- Top plate of a robot's base: it ties two side frames and carries the tower.
- Datum: x from the middle, y back from the axle.
- Frames below, 12 thick, at x ±122: M6 at y ±67 and ±148, tenons 10 long at y ±85, cable notches 15 deep in their top edges from y ±108 to ±138.
- Tower posts, 20 across, M8, at x ±152, y −102 and 28; up to 350 N each.
- Lidar, 76 across, at y −160, on a bracket below with M4 on 104 × 40. It must come out down and forward.
- Sockets below, within x ±85, y −90 to 165, are plugged by hand after the deck is fixed.
- Cables rise at x ±156, y −6, in grommets for 26 mm holes.
- Cover: M4 at x ±105, y ±150. Camera: M3 at x −116 and −68, y −176.
- Skin: M4, 11 below the deck's underside, on faces at x ±200.3 (y 22) and y 208 (x ±105).
- 2,000 a year.

The posts stand 24 mm outside the frames, so the plate bends there. If the load spreads over 68 mm, 3 mm steel sees 350 × 24 / (68 × 3² / 6) = 82 MPa at the rear posts. At the front posts the frame's cable notch takes 28 mm of that width and the tenon slot 10.4 mm. The 29.6 mm left see 350 × 24 / (29.6 × 3² / 6) = 189 MPa. S235 carries that without ribs, but with only a fifth in hand.

Hands must reach the sockets after assembly, so the middle is open: a window 170 × 260 with 20 mm corners. The lidar gets a notch 80 wide that runs out through the front edge, which lets it leave forward. A bar 28 mm wide remains between the two openings.

The skin's screws need upright faces. Two side flanges and one at the back are folded down from the same sheet, and clinch nuts in them save loose nuts. The cover, bracket and camera use clinch nuts too.

The tenon slots are 13.2 wide, since 12 mm rolled plate varies. Laser, press brake and powder coat complete it.

The model, in CadQuery:

```python
"""Deck. z is measured from the floor; the deck's underside is at 195."""

import cadquery as cq

SKIRT_SCREW_Y = 22
SKIRT_SCREW_Z = (54, 184)
COVER_SCREWS = [(x, y) for x in (-105, 105) for y in (-150, 150)]
DEPTH_SCREW_X = 24
UPWARD_AT = (-92, -176, 212)
REAR_SCREWS = [(-50, 50), (50, 50), (-105, 184), (105, 184)]
PLATE_T = 3
DECK_Z = 195
FLANGE_X = (196.5, 200.3)
FLANGE_Y = (15, 100)
REAR_FLANGE_Y = 208
SIDE_X = 122
SIDE_ROOM = 13.2
TENON_Y = 85
TENON = (10, 2.5)
LEG_SCREW_Y = 67
BOOM_SCREW_Y = 148
POST_X = 152
POST_Y = (-102, 28)
LIDAR_Y = -160
LIDAR_D = 76
LIDAR_PLATE_HOLES = (104, 40)
CABLE_HOLE_D = 26
DECK_CABLE = (156, -6)
DECK_WINDOW_W, DECK_WINDOW_Y = 170, (-92, 168)
CLEARANCE = {3: 3.4, 4: 4.5, 5: 5.5, 6: 6.6, 8: 9}
CLINCH_HOLE = {3: 4.2, 4: 5.4, 5: 6.4}  # for self-clinching nuts and standoffs
SIDES = (-1, 1)


def about(middle, size):
    return (middle - size / 2, middle + size / 2)


def grid(along_x, along_y, x=0, y=0):
    return [(x + i * along_x / 2, y + j * along_y / 2) for i in SIDES for j in SIDES]


def pad(x, y, size, r):
    """A rectangle with corner radius r, as thick as the deck and level with it."""
    return (
        cq.Workplane("XY", origin=(0, 0, DECK_Z))
        .center(x, y)
        .rect(*size)
        .extrude(PLATE_T)
        .edges("|Z")
        .fillet(r)
    )


UPWARD_SCREWS = [(x, UPWARD_AT[1]) for x in about(UPWARD_AT[0], 2 * DEPTH_SCREW_X)]
TENONS, LEG_SCREWS = grid(2 * SIDE_X, 2 * TENON_Y), grid(2 * SIDE_X, 2 * LEG_SCREW_Y)
DECK_SCREWS = LEG_SCREWS + grid(2 * SIDE_X, 2 * BOOM_SCREW_Y)
POSTS = [(s * POST_X, y) for s in SIDES for y in POST_Y]
LIDAR_PLATE_SCREWS = grid(*LIDAR_PLATE_HOLES, 0, LIDAR_Y)

flange_x, top, lip = FLANGE_X[1], DECK_Z + PLATE_T, 177
inner_r, outer_r = PLATE_T, 2 * PLATE_T  # of the bends

# A flange at each flank for the skirt's clinch nuts
flank_flanges = (
    cq.Workplane("XZ", origin=(0, FLANGE_Y[1], 0))
    .moveTo(-flange_x, lip)
    .vLineTo(top - outer_r)
    .tangentArcPoint((outer_r, outer_r))
    .hLineTo(flange_x - outer_r)
    .tangentArcPoint((outer_r, -outer_r))
    .vLineTo(lip)
    .hLine(-PLATE_T)
    .vLineTo(DECK_Z - inner_r)
    .tangentArcPoint((-inner_r, inner_r))
    .hLineTo(-flange_x + outer_r)
    .tangentArcPoint((-inner_r, -inner_r))
    .vLineTo(lip)
    .close()
    .extrude(FLANGE_Y[1] - FLANGE_Y[0])
)

rear_flange = (
    cq.Workplane("YZ")
    .moveTo(REAR_FLANGE_Y - 20, top)
    .hLineTo(REAR_FLANGE_Y - outer_r)
    .tangentArcPoint((outer_r, -outer_r))
    .vLineTo(lip)
    .hLine(-PLATE_T)
    .vLineTo(DECK_Z - inner_r)
    .tangentArcPoint((-inner_r, inner_r))
    .hLineTo(REAR_FLANGE_Y - 20)
    .close()
    .extrude(REAR_SCREWS[3][0] + 12, both=True)
)

skirt_holes = (
    cq.Workplane("YZ")
    .center(SKIRT_SCREW_Y, SKIRT_SCREW_Z[1])
    .circle(CLINCH_HOLE[4] / 2)
    .extrude(flange_x + 1, both=True)
)

rear_holes = (
    cq.Workplane("XZ", origin=(0, REAR_FLANGE_Y, 0))
    .pushPoints(REAR_SCREWS[2:])
    .circle(CLINCH_HOLE[4] / 2)
    .extrude(PLATE_T)
)

window = pad(0, sum(DECK_WINDOW_Y) / 2, (DECK_WINDOW_W, DECK_WINDOW_Y[1] - DECK_WINDOW_Y[0]), 20)  # the deck's leads are plugged through this window
lidar_opening = pad(0, LIDAR_Y - LIDAR_D / 2, (LIDAR_D + 4, 2 * LIDAR_D + 4), 30)  # the lidar comes out downward and forward

plate = (
    cq.Workplane("XY", origin=(0, 0, DECK_Z))
    .rect(2 * flange_x - 4 * PLATE_T, 2 * REAR_FLANGE_Y - 4 * PLATE_T)
    .extrude(PLATE_T)
    .edges("|Z")
    .fillet(55)
    .union(flank_flanges)
    .union(rear_flange)
    .cut(skirt_holes)
    .cut(rear_holes)
    .cut(window)
    .cut(lidar_opening)
)

# Slots for the side frames' tenons
plate = plate.pushPoints(TENONS).rect(SIDE_ROOM, TENON[0] + 0.4).cutBlind(PLATE_T)

for points, d in (
    (DECK_SCREWS, CLEARANCE[6]),
    (POSTS, CLEARANCE[8]),
    ([(s * DECK_CABLE[0], DECK_CABLE[1]) for s in SIDES], CABLE_HOLE_D),
    (COVER_SCREWS + LIDAR_PLATE_SCREWS, CLINCH_HOLE[4]),
    (UPWARD_SCREWS, CLINCH_HOLE[3]),
):
    plate = plate.pushPoints(points).circle(d / 2).cutBlind(PLATE_T)

result = plate
```
